A toy boat's radio board sits in a box in its head, which can dip under water. This part closes the box from above and must come off for tuning.

Datum: centre of the board in plan, top edge of the box's wall; y forward, z up; mm.
- The wall is 1.2 thick. Its centre line runs x ±37.3, y −37.4 to 29.3, with the rear corners cut off from (±37.3, −30.5) to (±30.5, −37.4).
- A foam gasket 3.1 wide and 2 thick lies on that line and seals when squeezed by a third.
- Four posts, Ø5.2 with 2.15 pilot holes, stand at (±42, −19) and (±42, 20), tops at z 2.15.
- Inside, wires loop up to z 25 between y −33 and −21.
- The hood above leaves z 28 back of y −17, falling evenly to z 10 at y 30.
- 100,000 a year.

The seal depends on one height. A 2 mm gasket squeezed by a third is 1.35 mm thick, while the posts end at 2.15. Each ear therefore has a seat 0.8 mm deep that lands on its post. The screws pull up to a hard stop, and the squeeze no longer depends on how tight they are.

The lid is a shallow ABS box, injection moulded, with 1 mm walls and 1.5° of draft. A 1.4 mm flange covers the whole width of the gasket. The ears are 2.3 mm thick, which leaves 1.5 mm under the screw heads, and their holes lie outside the gasket, so none can leak into the box.

The roof is flat at 25.5 mm inside, over the wires, then slopes down toward the front under the hood. The mould parts under the flange and needs no slides.

CAD program (CadQuery, mm):

```python
"""Receiver lid. Its ears stop on the four posts, which leaves the gasket squeezed by a third. The brief's datum lies at (0, 105, 116) here; the axes point the same way."""

from math import radians, tan
import cadquery as cq

DRAFT = 0.7
CLEAR = 2.9
BOSS = 5.2
RIM_Z = 108
HOOD_WALL_Z = 145
BOX_LINE = [(37.3, 134.3), (37.3, 74.5), (30.5, 67.6)]
BOX_Z = 116
BOX_SCREWS = ((42, 86), (42, 125))
BOX_ROOF, BOX_WALL, BOX_FLANGE, BOX_EAR, BOX_SEAT, BOX_GASKET_W = [(60, 141.5), (88, 141.5), (140, 121)], 1, 1.4, 2.3, 0.8, 3.1
GASKET_SEAT = 1.35


def both(half):
    """A closed outline from its right half."""
    return [*half[::-1], *[(-x, y) for x, y in half], half[-1]]


def mirrored(spots):
    return [(s * x, y) for x, y in spots for s in (1, -1)]


BOX_LID_Z = BOX_Z + GASKET_SEAT
BOX_OUTLINE = (
    cq.Sketch()
    .polygon(both(BOX_LINE))
    .vertices("not >Y")
    .fillet(4)
    .reset()
    .vertices(">Y")
    .fillet(3)
    .reset()
    .faces()
    .val()
    .outerWire()
)


def taper(grow, z0, z1, draft=DRAFT):
    """The box outline, grown, at z0, carried to z1 and drawn in by the draft."""
    shrink = (z1 - z0) * tan(radians(draft))
    low = BOX_OUTLINE.offset2D(grow)[0].moved(cq.Location((0, 0, z0)))
    high = BOX_OUTLINE.offset2D(grow - shrink)[0].moved(cq.Location((0, 0, z1)))
    return cq.Workplane(obj=cq.Solid.makeLoft([low, high], True))


def room(wall):
    """The space inside the gasket and under the roof, grown by the wall."""
    line = [(y, z + wall * 1.05) for y, z in BOX_ROOF]
    under_roof = (
        cq.Workplane("YZ")
        .polyline([*line, (line[-1][0], RIM_Z), (line[0][0], RIM_Z)])
        .close()
        .extrude(150, both=True)
    )
    return taper(wall - BOX_GASKET_W / 2, BOX_LID_Z, HOOD_WALL_Z, 1.5).intersect(under_roof)


ear = cq.Workplane("XY").circle((BOSS + 2.8) / 2).extrude(BOX_EAR, taper=1)

# A seat for the post with its lead-in, and the screw's clearance hole above it
seat_r = (BOSS + 0.15) / 2
seat = (
    cq.Workplane("XZ")
    .polyline([
        (0, 0),
        (seat_r + 0.3, 0),
        (seat_r, 0.4),
        (seat_r, BOX_SEAT),
        (CLEAR / 2, BOX_SEAT),
        (CLEAR / 2, BOX_EAR),
        (0, BOX_EAR),
    ])
    .close()
    .revolve(360, (0, 0, 0), (0, 1, 0))
)

lid = room(BOX_WALL).union(taper(BOX_GASKET_W / 2 + 0.2, BOX_LID_Z, BOX_LID_Z + BOX_FLANGE))
for x, y in mirrored(BOX_SCREWS):
    lid = lid.union(ear.translate((x, y, BOX_LID_Z)))
lid = lid.cut(room(0))
for x, y in mirrored(BOX_SCREWS):
    lid = lid.cut(seat.translate((x, y, BOX_LID_Z)))

result = lid
```
